Close the top of a robot's right front body cover, which is an open U of bent sheet. Ten a year, visible from above and painted white.

From the middle of the wheel axle, with sizes to the right, ahead and up: the sheet is 2.5 mm thick. Its outer line runs from 222 right, 31 ahead, through a corner at 217 right, 113 ahead (18 mm radius), to 82.5 right, 130.7 ahead (5 mm radius), then back along a channel wall. Along the side and the channel wall the sheet's upper edge slopes: it is at 582 plus a third of the distance ahead. Round the 18 mm corner it is level at 614.7, along the front it rises from there to 623.7, and round the 5 mm corner it is level again.

A folded lifting arm lies beside the channel wall, and its end forms a slope at 585 plus a third of the distance ahead. The cap must continue that slope. Behind it a barrel of 120 mm diameter crosses at 0 ahead, 577 up. Nobody lifts the robot here, but people will lean a hand on it.

The top slopes over a rounded, three-sided plan and ends at a cylinder. Bent sheet cannot give such a roof a lip round its corners, and ten a year pay for no mould, so the cap is sintered in PA12, then filled, sanded and painted like the cover.

The roof is 3 mm thick. Along the side and the channel wall it exactly fills the step between the sheet's edge and the arm's slope. The joint there lies at the edge, where a 2.5 mm rounding leads the eye past it. At the front the sheet's edge lies lower, and the cap's rim comes down to meet it: it is 8.6 mm deep beside the 18 mm corner and 4.7 mm at the channel. There the joint lies below the rounding, and shows.

Under the roof a lip goes down inside the sheet on all three sides. Its lower edge is 18 mm below the top surface. It is 2.5 mm thick, places the cap on the cover and gives the adhesive a broad face. The lip also holds the three bent walls to their plan.

Toward the barrel the cap is cut to a 60.5 mm radius, which leaves a 0.5 mm gap.

The part in FreeCAD (millimetres):

```python
"""Right front cap, placed from the middle of the wheel axle: x to the robot's left, y to the rear, z up.
Right and ahead are therefore negative. The left cap is drawn first, then mirrored."""

import math
import FreeCAD as App
import Part
from FreeCAD import Vector

PIVOT = 577
SKIN = 2.5
HALF_DEPTH = 130
CORNER_X, CORNER_Y, CORNER_R = 217, 113, 18
FACET = 7.5  # degrees by which the outer thirds of front and rear turn back
SIDE_X, SIDE_Y = 222, 31  # where the cover's sheet ends on the robot's side
CHANNEL = 82.5  # half width
TOP_Z, TOP_SLOPE = 585, 1 / 3  # the top is a shallow V that falls toward the barrel
CAP_T, CAP_LIP, CAP_R = 3, 18, 2.5  # a printed cap tops each bent cover, with a joint at the edge
BARREL_R = 60
BARREL_GAP = 0.5
RING_OUT = 232
UP, DOWN = Vector(0, 0, 1), Vector(0, 0, -1)


def rounding(a, b, c, r):
    """The start, middle and end of the arc that rounds corner b."""
    into, out = (b - a).normalize(), (c - b).normalize()
    angle = into.getAngle(out)
    leg = r * math.tan(angle / 2)
    middle = b + (out - into).normalize() * (r * (1 / math.cos(angle / 2) - 1))
    return b - into * leg, middle, b + out * leg


def outline(corners, z=0):
    """A flat face within corners (x, y) or (x, y, radius)."""
    points = [Vector(c[0], c[1], z) for c in corners]
    runs = []
    for k, corner in enumerate(corners):
        if len(corner) > 2:
            runs.append(rounding(points[k - 1], points[k], points[(k + 1) % len(points)], corner[2]))
        else:
            runs.append((points[k],))
    edges = []
    for before, run in zip([runs[-1]] + runs, runs):
        edges.append(Part.makeLine(before[-1], run[0]))
        if len(run) == 3:
            edges.append(Part.Arc(*run).toShape())
    return Part.Face(Part.Wire(edges))


def prism(corners, start, end):
    """An outline extruded from start to end along z."""
    return outline(corners, start).extrude(UP * (end - start))


def polygon(points):
    return Part.Face(Part.makePolygon(points + points[:1]))


def facet_y(x, inset=0):
    return CORNER_Y + (CORNER_X - x) * math.tan(math.radians(FACET)) - inset / math.cos(math.radians(FACET))


def side_x(y, inset=0):
    lean = math.atan2(SIDE_X - CORNER_X, CORNER_Y - SIDE_Y)
    return SIDE_X - (y - SIDE_Y) * math.tan(lean) - inset / math.cos(lean)


def corner(inset=0):
    """Where side and facet meet, that far inside the skin, with its radius."""
    y = CORNER_Y
    for _ in range(8):
        y = facet_y(side_x(y, inset), inset)
    return (side_x(y, inset), y, CORNER_R - inset)


def flipped(corners):
    return [(c[0], -c[1], *c[2:]) for c in corners]


def top_z(y, below=0):
    return TOP_Z + abs(y) * TOP_SLOPE - below


def barrel(gap=BARREL_GAP):
    """The room of the black barrel across the top."""
    return Part.makeCylinder(BARREL_R + gap, 2 * RING_OUT, Vector(-RING_OUT, 0, PIVOT), Vector(1, 0, 0))


def make_left_front_cover():
    """The room of the bent cover's upper end, open to the outside."""
    low, over = PIVOT - 20, 1
    path = [Vector(SIDE_X, -SIDE_Y, 0), Vector(CORNER_X, -CORNER_Y, 0),
            Vector(CHANNEL, -facet_y(CHANNEL), 0), Vector(CHANNEL, -SIDE_Y, 0)]
    radii = [CORNER_R, 2 * SKIN]
    a0, _, a1 = rounding(*path[:3], radii[0])
    b0, _, b1 = rounding(*path[1:], radii[1])
    at_end = top_z(SIDE_Y, CAP_T)
    at_corner, at_middle = top_z(a0.y, CAP_T), top_z(HALF_DEPTH - 2 * SKIN, CAP_T)
    flats = [(path[0], at_end, a0, at_corner), (a1, at_corner, b0, at_middle), (b1, at_middle, path[3], at_end)]
    parts = []
    for k, (p, p_z, q, q_z) in enumerate(flats):
        into = (q - p).normalize()
        right = Vector(into.y, -into.x, 0)
        p_out, q_out, q_in = p - right * over, q - right * over, q + right * SKIN
        face = polygon([p_out + UP * low, q_out + UP * low, q_out + UP * q_z, p_out + UP * p_z])
        parts.append(face.extrude(right * (SKIN + over)))
        if k < len(radii):
            angle = math.degrees((path[k + 1] - path[k]).getAngle(path[k + 2] - path[k + 1]))
            section = polygon([q_out + UP * low, q_in + UP * low, q_in + UP * q_z, q_out + UP * q_z])
            parts.append(section.revolve(q + right * radii[k], DOWN, angle))
    return parts[0].multiFuse(parts[1:]).removeSplitter()


def slab(below, above):
    """A layer under the sloping top, between two depths."""
    points = [Vector(0, -y, top_z(y, dz)) for y, dz in ((10, below), (150, below), (150, above), (10, above))]
    return polygon(points).extrude(Vector(RING_OUT, 0, 0))


def top_cap(plan, room, cover):
    """The sloping top of a cover, with a lip that is bonded inside it."""
    cap = prism(flipped(plan), PIVOT - 20, PIVOT + 70).common(slab(CAP_LIP, 0)).removeSplitter()
    rim = [e for e in cap.Edges if all(abs(v.Z - top_z(v.Y)) < 1e-4 for v in e.Vertexes)]
    cap = cap.makeFillet(CAP_R, [e for e in rim if abs(e.CenterOfMass.y) > SIDE_Y + 1])
    cap = cap.cut(prism(flipped(room), PIVOT - 20, PIVOT + 70).common(slab(CAP_LIP + 5, CAP_T)))
    cap = cap.cut(barrel())
    return cap.cut(cover).removeSplitter()


def make_left_front_cap():
    lip = 2 * SKIN
    plan = [(SIDE_X, SIDE_Y), corner(), (CHANNEL, facet_y(CHANNEL), 2 * SKIN), (CHANNEL, SIDE_Y)]
    room = [(side_x(0, lip), 0), corner(lip), (CHANNEL + lip, facet_y(CHANNEL + lip, lip), 2), (CHANNEL + lip, 0)]
    return top_cap(plan, room, make_left_front_cover())


piece = make_left_front_cap()

result = piece.mirror(Vector(0, 0, 0), Vector(1, 0, 0))
Part.show(result)
```
